Granules up to 5 mm fall from a drone's metering unit to its spreader through this duct, at about 1.3 litres a minute. Both ends enter upright sockets of 45.6 mm bore, 21 mm deep, that face each other. The upper mouth is 200 mm above the lower one and 164 mm to the side. Each socket holds an O-ring of 3 mm cord in a groove 48.8 mm across, centred 6 mm inside the mouth. Beyond the sockets the passage is 40 mm wide above and 42 mm below. Landing gear and hopper move a few millimetres against each other, and the seals must hold meanwhile. Fertiliser dust and wash water are always present. One hundred a year are needed.

The path is an S: upright, sloping, upright. I print it in PA12, which gives bends and round sealing ends in one light piece and does not corrode.

The outside is 44 mm. That leaves the O-rings 2.4 mm of their 3 mm cord, a 20% squeeze, and 0.8 mm round the duct for tilt. It is 234 mm high, 8 mm less than the distance between the socket floors, so it can shift 4 mm each way. Each end is straight for about 25 mm, longer than the socket, so a bend never reaches the seal.

The middle runs 42 degrees above the horizontal, steeper than granules come to rest at, and the bends have a 40 mm radius on the centre line. With a 1.2 mm wall the bore is 41.6 mm. The passage therefore goes from 40 to 41.6 to 42 mm on the way down, and no edge faces the flow.

The part in build123d (millimetres):

```python
"""Feed duct. Heights count from the ground, with the socket mouths at 345 and 545. The upper end stands on the z axis, the lower end towards -x."""

import math
from build123d import *

CROSS_Y = 52
HOPPER_X = 245
DUCT_D = 44
DUCT_WALL = 1.2
DUCT_Z = (328, 562)
DUCT_BEND_R = 40
DUCT_ANGLE = 48
INLET_Y = 36
INLET_TOP_X = 82
DUCT_RUN = math.hypot(HOPPER_X - INLET_TOP_X, CROSS_Y - INLET_Y)
CUT = Mode.SUBTRACT

low, high = DUCT_Z
drop = DUCT_RUN / math.tan(math.radians(DUCT_ANGLE))
with BuildPart() as duct:
    with BuildLine(Plane.XZ):
        FilletPolyline((0, high), (0, (low + high + drop) / 2), (-DUCT_RUN, (low + high - drop) / 2), (-DUCT_RUN, low), radius=DUCT_BEND_R)
    with BuildSketch(Plane.XY.offset(high)):
        Circle(DUCT_D / 2)
        Circle(DUCT_D / 2 - DUCT_WALL, mode=CUT)
    sweep()

result = duct.part
```
